Folding propeller blade for a spraying hexacopter, for the rotors that turn anticlockwise seen from above. 2,400 a year.

- Two blades make a rotor, each on an upright 8 mm pivot 30 mm from the shaft.
- Thrust: 47 N from each blade at 5,400 rpm, the top speed, and about 26 N at 4,000 rpm in a hover.
- The next shaft stands 702 mm away with an equal rotor. Keep at least 40 mm between tips.
- The propeller's plates leave 6 mm of height for the root, between washers.
- A brass bush runs on the pivot: 15 mm outside, 6 mm high, with a 14 mm groove 2 mm wide round its middle.
- Between the blades stands a block, 24 mm wide. Its face is 18.2 mm from the pivot, and it should stop the blade when folded 90° either way.
- Spray, dust, sun, and the odd touch of crop.

A twisted blade at this volume is a moulding. Glass-filled PA6 is injected round the bush, whose groove locks it in. The gate is at the root's heel, so the fibres run toward the tip, along the pull.

The blade reaches 295 mm from its pivot, 325 mm from the shaft, which leaves 52 mm between tips. Its chord is widest, 56 mm (53 mm seen from above), at 62 mm out, where pitch peaks at 18.5°. Pitch falls to 7.5° at the tip, and thickness from 5.6 to 1.6 mm.

At about 51 g the blade pulls some 2.2 kN at 5,400 rpm. Height is limited to 6 mm, so the root gets its section from width: 36 mm. Beside the bush that is 2,200 / (21 × 6) = 17.5 MPa on average, about 53 MPa at the hole's edge. Bending by lift is to be proved on a spin rig.

The root's flanks meet the block when folded. The gate sits on a flat sunk 0.8 mm into the heel, so its stub passes the block.

The model, in CadQuery:

```python
"""Blade CCW."""

import math
import cadquery as cq

BLADE_ROOT_D = 36
BLADE_ROOT = 6
BLADE_BUSH_D, BLADE_BUSH_GROOVE = 15, (14, 2)  # a blade pulls 2.2 kN at 5400 rpm, which gives 53 MPa beside its bush; in a hover 29 MPa
BLADE_ROWS = [(5, 16.5, -16.5, 5.6, 0), (12, 18.15, -18.15, 5.6, 0), (20, 18.3, -19.5, 5.5, 1), (36, 18.8, -25, 5.2, 11), (62, 20, -33, 4.8, 18.5), (110, 19, -29, 4.4, 15), (170, 16, -22, 3.6, 11.5),
              (230, 12, -15, 2.8, 9.5), (280, 8, -9, 2.0, 8), (295, 5, -6, 1.6, 7.5)]
BLADE_LAND = 1.0
BLADE_GATE_FLAT = 0.8  # the gate is sunk so far on a flat at the root's heel, and passes the hub's block with 1 of room


def lean(depth, angle):
    return depth * math.tan(math.radians(angle))


def turned(profile):
    """A section [(r, z), ...] revolved about z."""
    return cq.Workplane("XZ").polyline(profile).close().revolve(360, (0, 0, 0), (0, 1, 0))


def blade_section(x, lead, trail, thick, pitch, hand):
    """A cambered section with a land at each edge; its chord line passes through both lands."""
    spots = [0.015 * k + 0.0085 * k * k for k in range(11)]
    fullness = [2.6 * math.sqrt(s) * max(1 - s, 0) for s in spots]
    above = min(0.5 + pitch / 20, 0.8)

    def skin(share, side):
        return [cq.Vector(x, hand * (y := lead + (trail - lead) * s), lean(y, pitch) + side * (BLADE_LAND / 2 + share * (thick - BLADE_LAND) * f)) for s, f in zip(spots, fullness)]

    top, bottom = skin(above, 1), skin(1 - above, -1)
    curves = [cq.Edge.makeSpline(points, parameters=list(range(11))) for points in (top, bottom[::-1])]
    return cq.Wire.assembleEdges([curves[0], cq.Edge.makeLine(top[-1], bottom[-1]), curves[1], cq.Edge.makeLine(bottom[0], top[0])])


def blade_stations():
    """The rows, with two more between each pair on a curve through them."""
    rows, out = BLADE_ROWS, []
    rates = [[(v - u) / (b[0] - a[0]) for u, v in zip(a, b)] for a, b in zip(rows, rows[1:])]
    slopes = [rates[0], *[[2 * u * v / (u + v) if u * v > 0 else 0 for u, v in zip(a, b)] for a, b in zip(rates, rates[1:])], rates[-1]]
    for a, b, u, v in zip(rows, rows[1:], slopes, slopes[1:]):
        for t in (0, 1 / 3, 2 / 3) if a[1:] != b[1:] else (0,):
            h = b[0] - a[0]
            out.append([(1 + 2 * t) * (1 - t) ** 2 * i + t * (1 - t) ** 2 * h * m + t * t * (3 - 2 * t) * j + t * t * (t - 1) * h * n for i, j, m, n in zip(a, b, u, v)])
    return out + [rows[-1]]


def bush_outside():
    """The groove keys it in the blade."""
    r, h, (d, wide) = BLADE_BUSH_D / 2, BLADE_ROOT / 2, BLADE_BUSH_GROOVE
    return [(r, h), (r, wide / 2), (d / 2, wide / 2), (d / 2, -wide / 2), (r, -wide / 2), (r, -h)]


hand = 1

h = BLADE_ROOT / 2
r = BLADE_ROOT_D / 2
blade = cq.Workplane(obj=cq.Solid.makeLoft([blade_section(*row, hand) for row in blade_stations()], True))
root = turned([(0, -h), (r - lean(h, 1), -h), (r, 0), (r - lean(h, 1), h), (0, h)]).rotate((0, 0, 0), (0, 0, 1), 180)

flat = BLADE_GATE_FLAT - r
gate = (
    cq.Workplane("XZ")
    .polyline([(-2 * r, -BLADE_ROOT), (flat + lean(BLADE_ROOT, 1), -BLADE_ROOT), (flat, 0), (flat + lean(BLADE_ROOT, 1), BLADE_ROOT), (-2 * r, BLADE_ROOT)])
    .close()
    .extrude(r, both=True)
)
bush = turned([(0, h), *bush_outside(), (0, -h)])

result = blade.union(root).cut(gate).cut(bush)
```
